This plate is the roof of the hub of a six-rotor survey aircraft, flown in light rain; 2,000 a year. Datum: hub centre, x aft, in mm.
- Six arm brackets lie under it at 30°, 90° and so on, each with two M3 screws at radius 146, 17.5 to either side. Each loads it with 450 N in its plane.
- Over each, a knob turns 90° on a 4 mm screw at radius 146. Its 3 mm peg and, opposite, a 3 mm sprung pip sit 8 from that axis. Shut, the peg points outward; the knob opens counter-clockwise, seen from above. A 7 mm wide arm lug rises from radius 160 and swings outward.
- Six battery bays at 0°, 60° and so on: 2.9 mm screws (122, ±44.5), 3.2 mm pegs (86, ±25).
- M3 screws: cover (2, ±89), (79, ±30); masts (−131, ±11), (102, ±45), (102, ±67); heat-shedding regulators (−12, ±26), (32, ±26).
- Grommets: 16 mm (58, 0), 6 mm (−24, ±24).

All but the chamfers here is a flat pattern of holes, so I cut it by laser from sheet. The 24 holes of 2 mm before and behind the bracket screws hold nothing, yet each has a 0.5 mm chamfer that the laser cannot cut: they should come out before the plate is made. Aluminium 6061-T6 also spreads the regulators' heat, which a plastic plate would not.

The thickness is 1.5 mm. Each bracket's 450 N goes through two M3 screws: 225 / (3 × 1.5) = 50 MPa of bearing pressure, which is low.

The rim runs 142 mm out over the bays and 165.5 mm out over the brackets, so it covers every bracket screw. At each arm a notch 10 mm wide opens through the rim, because the lug has to swing outward.

The knob's peg runs in a curved slot 3.8 mm wide that ends its turn at 90°. Two 3 mm holes catch the pip, one for shut and one for open. Bracket screws get close 3.2 mm holes, since they place the arms; the other M3 screws get 3.4 mm.

The rim is chamfered by 0.3 mm for the hands that carry it, and the plate is anodised against rain.

The part in CadQuery (millimetres):

```python
"""Top plate."""

import math
import cadquery as cq

M3_CLEAR = 3.4
M3_CLOSE = 3.2
LEAD_IN = 0.5  # chamfer at the upper mouths of the 2 mm holes
EDGE_BREAK = 0.3  # on the plate's rim
PLATE_T, HUB_MID, BAY_H = 1.5, 516, 23
LOWER_Z = HUB_MID - BAY_H
ARM_ANGLES = [30, 90, 150, 210, 270, 330]
BAY_ANGLES = [0, 60, 120, 180, 240, 300]
PLATE_EDGE, PLATE_EDGE_HALF, CORNER_HALF = 142, 42, 23
HARNESS_AT, HARNESS_D, COAX_AT = (58, 0), 16, (-24, 24)  # holes in the top plate, with grommets
SPARE_HOLE = (6.5, 2)  # before and behind each bracket screw in the top plate: distance and diameter
REGULATOR_AT, REGULATOR_SCREW_X = (10, 26), 22  # one on each side, under the top plate
HINGE_R = 168
HINGE_Z = 501
DIHEDRAL = 7
ARM_FOLD = 90
EAR_R = 5.5
EAR_SLOPE = 22
FOLD_SPARE = 5
LUG_W = 7
LOCK_R = 146
BRACKET_SCREW_T = 17.5
KNOB_PEG_R = 8
KNOB_PEG_D = 3
KNOB_TURN = 90
DETENT_D = 3
BAY_SCREW = (122, 44.5)
BAY_PEG = (86, 25)
COVER_SCREWS = [(2, 89), (2, -89), (79, 30), (79, -30)]
MASTS = [(-131, 0, 180), (102, 56, 0), (102, -56, 0)]  # x, y, the way each folds
FOOT_SCREW_Y = 11
ANTENNA_HOLE = (124, 6)  # the second is the diameter of the two small grommets' holes; the first is not used here


def sin(degrees):
    return math.sin(math.radians(degrees))


def cos(degrees):
    return math.cos(math.radians(degrees))


def tan(degrees):
    return math.tan(math.radians(degrees))


def polar(r, angle, t=0):
    """The point r out along a bearing, and t to its left."""
    return r * cos(angle) - t * sin(angle), r * sin(angle) + t * cos(angle)


FOLDED_EAR = ARM_FOLD + FOLD_SPARE - DIHEDRAL - EAR_SLOPE
CORNER_R = HINGE_R - EAR_R / sin(FOLDED_EAR) + (HINGE_Z - LOWER_Z) / tan(FOLDED_EAR)


def from_axis(edge):
    """How far an upright edge stands from the plate's middle."""
    return math.hypot(edge.Center().x, edge.Center().y)


BRACKET_SCREWS = [polar(LOCK_R, a, s * BRACKET_SCREW_T) for a in ARM_ANGLES for s in (-1, 1)]
BAY_HOLES = [polar(x, a, s * y) for a in BAY_ANGLES for s in (-1, 1) for x, y in (BAY_SCREW, BAY_PEG)]
REGULATOR_SCREWS = [(REGULATOR_AT[0] + k * REGULATOR_SCREW_X, s * REGULATOR_AT[1]) for s in (-1, 1) for k in (-1, 1)]
SPARE_HOLES = [polar(LOCK_R + k * SPARE_HOLE[0], a, s * BRACKET_SCREW_T) for a in ARM_ANGLES for s in (-1, 1) for k in (-1, 1)]
MAST_SCREWS = [(x, y + s * FOOT_SCREW_Y) for x, y, _ in MASTS for s in (-1, 1)]


def plate_blank():
    """The plate without its holes, with both edges of its outline chamfered."""
    rim = []
    for a in BAY_ANGLES:
        rim += [polar(PLATE_EDGE, a, t) for t in (-PLATE_EDGE_HALF, PLATE_EDGE_HALF)]
        rim += [polar(CORNER_R, a + 30, t) for t in (-CORNER_HALF, CORNER_HALF)]
    blank = cq.Workplane("XY").polyline(rim).close().extrude(PLATE_T)
    blank = blank.edges("|Z").filter(lambda e: from_axis(e) < CORNER_R).fillet(8)
    blank = blank.edges("|Z").filter(lambda e: from_axis(e) > CORNER_R).fillet(4)

    # the lock lug rises here
    notch = (
        cq.Workplane("XY")
        .box(12, LUG_W + 3, PLATE_T, centered=(True, True, False))
        .edges("|Z")
        .fillet(1.6)
        .translate((CORNER_R, 0, 0))
    )
    for a in ARM_ANGLES:
        blank = blank.cut(notch.rotate((0, 0, 0), (0, 0, 1), a))
    return blank.faces("<Z or >Z").edges().chamfer(EDGE_BREAK)


def lock_holes():
    """The holes for one lock knob: its axle, the slot for its peg and two detents."""
    half = (KNOB_PEG_D + 0.8) / 2
    inner, outer = KNOB_PEG_R - half, KNOB_PEG_R + half
    end = KNOB_TURN - 2.9
    return (
        cq.Workplane("XY", origin=(LOCK_R, 0, 0))
        .moveTo(outer, 0)
        .threePointArc(polar(outer, end / 2), polar(outer, end))
        .threePointArc(polar(KNOB_PEG_R, end, half), polar(inner, end))
        .threePointArc(polar(inner, end / 2), (inner, 0))
        .threePointArc((KNOB_PEG_R, -half), (outer, 0))
        .close()
        .pushPoints([(0, 0)])
        .circle(2.1)
        .pushPoints([polar(-KNOB_PEG_R, 0), polar(-KNOB_PEG_R, KNOB_TURN)])
        .circle(DETENT_D / 2)
        .extrude(PLATE_T)
    )


plate = plate_blank()
lock = lock_holes()
for a in ARM_ANGLES:
    plate = plate.cut(lock.rotate((0, 0, 0), (0, 0, 1), a))

result = (
    plate.faces(">Z")
    .workplane(origin=(0, 0, 0))
    .pushPoints(BRACKET_SCREWS)
    .hole(M3_CLOSE)
    .pushPoints(BAY_HOLES + COVER_SCREWS + REGULATOR_SCREWS + MAST_SCREWS)
    .hole(M3_CLEAR)
    .pushPoints([HARNESS_AT])
    .hole(HARNESS_D)
    .pushPoints([COAX_AT, (COAX_AT[0], -COAX_AT[1])])
    .hole(ANTENNA_HOLE[1])
    .pushPoints(SPARE_HOLES)
    .cskHole(SPARE_HOLE[1], SPARE_HOLE[1] + 2 * LEAD_IN, 90)
)
```
